Each cooling manifold has two forward-facing outlets, so 2,000 of these are needed a year. The part ends a copper elbow: it enters a 16.1 mm socket, 8.5 mm deep, in a leg 21 mm across, with a 9 mm waterway behind. In front it must accept an ISO 1179 stud with a G1/4 thread, sealing on a flat face and needing 12 mm of full thread. Fittings are tightened to 25 N m, but the soft copper arm behind the elbow yields at 12 N m, so a fitter with an ordinary spanner must be able to keep the torque out of it. Couplings are pushed on with 70 N, and coolant is at 6.9 bar.

The torque decides the back of this part. A hexagon of 24 mm across flats, wider than the 21 mm leg, lets a second spanner go on with its jaws over the leg. It is 5 mm long, a short grip that I accept to keep the port close to the elbow.

The piece is turned from brass bar, and the hexagon is milled. The 16 mm stem is 9 mm long in an 8.5 mm socket, which leaves 0.5 mm for feeding the brazing filler.

The thread is tapped 15.5 mm deep so that 12 mm is full behind the tap's lead, and the core is drilled 2 mm further. The thread reaches into the stem, where 1.4 mm of wall remains, backed by the elbow's socket. A 9 mm hole continues the waterway. The stud seals on a flat face, 2 mm below the rim of a stepped, dished disc 40 mm across.

The part in CadQuery (millimetres):

```python
"""Port flange."""

from math import cos, radians, tan
import cadquery as cq

EDGE = 0.4
POINT = 140  # angle of a drill's point
G14 = dict(d=13.16)
PORT_STEM_D, PORT_STEM_L, PORT_BACK = 16, 9, 14
PORT_HUB_AF = 24  # a second spanner here keeps a fitting's torque out of the arm; its jaws pass over the elbow's leg
PORT_D, PORT_RIM, PORT_RING_D, PORT_L = 40, 18, 36, 21.5
PORT_RIM_R, PORT_RING_R = 1, 2
PORT_STEPS = (30, 24.5)  # diameters at which the dished face steps down
STEP_H, STEP_W, STEP_R = 1, 1.5, 1.5
PORT_BORE = 9
PORT_THREAD_L, PORT_CORE_D, PORT_CORE_L = 15.5, 11.8, 17.5  # 12 of full thread behind the tap's lead, for an ISO 1179 stud
PORT_FACE = PORT_L - STEP_H * len(PORT_STEPS)


def barrel(d, start, end):
    """A cylinder on the z axis."""
    return cq.Workplane("XY", origin=(0, 0, start)).circle(d / 2).extrude(end - start)


def drill_point(d, z, way):
    """The cone that a drill leaves beyond z, upward (way 1) or downward (way -1)."""
    return cq.Workplane(
        obj=cq.Solid.makeCone(d / 2, 0, d / 2 / tan(radians(POINT / 2)), cq.Vector(0, 0, z), cq.Vector(0, 0, way))
    )


def rims(part, *places):
    """The round edges at each (diameter, z)."""
    return part.edges("%CIRCLE").filter(
        lambda e: any(
            abs(2 * e.radius() - d) < 1e-3 and (e.Center() - cq.Vector(0, 0, z)).Length < 1e-3 for d, z in places
        )
    )


part = (
    barrel(PORT_STEM_D, 0, PORT_STEM_L)
    .union(
        cq.Workplane("XY", origin=(0, 0, PORT_STEM_L))
        .polygon(6, PORT_HUB_AF / cos(radians(30)))
        .extrude(PORT_BACK - PORT_STEM_L)
    )
    .union(barrel(PORT_D, PORT_BACK, PORT_RIM))
    .union(barrel(PORT_RING_D, PORT_RIM, PORT_L))
)
part = rims(part, (PORT_RING_D, PORT_L)).fillet(PORT_RING_R)
part = rims(part, (PORT_D, PORT_RIM), (PORT_D, PORT_BACK)).fillet(PORT_RIM_R)

for k, d in enumerate(PORT_STEPS):
    top = PORT_L - k * STEP_H
    dish = cq.Solid.makeCone(d / 2 - STEP_W, d / 2, STEP_H, cq.Vector(0, 0, top - STEP_H))
    part = part.cut(cq.Workplane(obj=dish))
    part = rims(part, (d, top), (d - 2 * STEP_W, top - STEP_H)).fillet(STEP_R)

part = (
    part.cut(barrel(G14["d"], PORT_FACE - PORT_THREAD_L, PORT_FACE))
    .cut(barrel(PORT_CORE_D, PORT_FACE - PORT_CORE_L, PORT_FACE))
    .cut(drill_point(PORT_CORE_D, PORT_FACE - PORT_CORE_L, -1))
    .cut(barrel(PORT_BORE, 0, PORT_FACE))
)
part = rims(part, (PORT_STEM_D, 0), (G14["d"], PORT_FACE)).chamfer(EDGE)

result = part
```
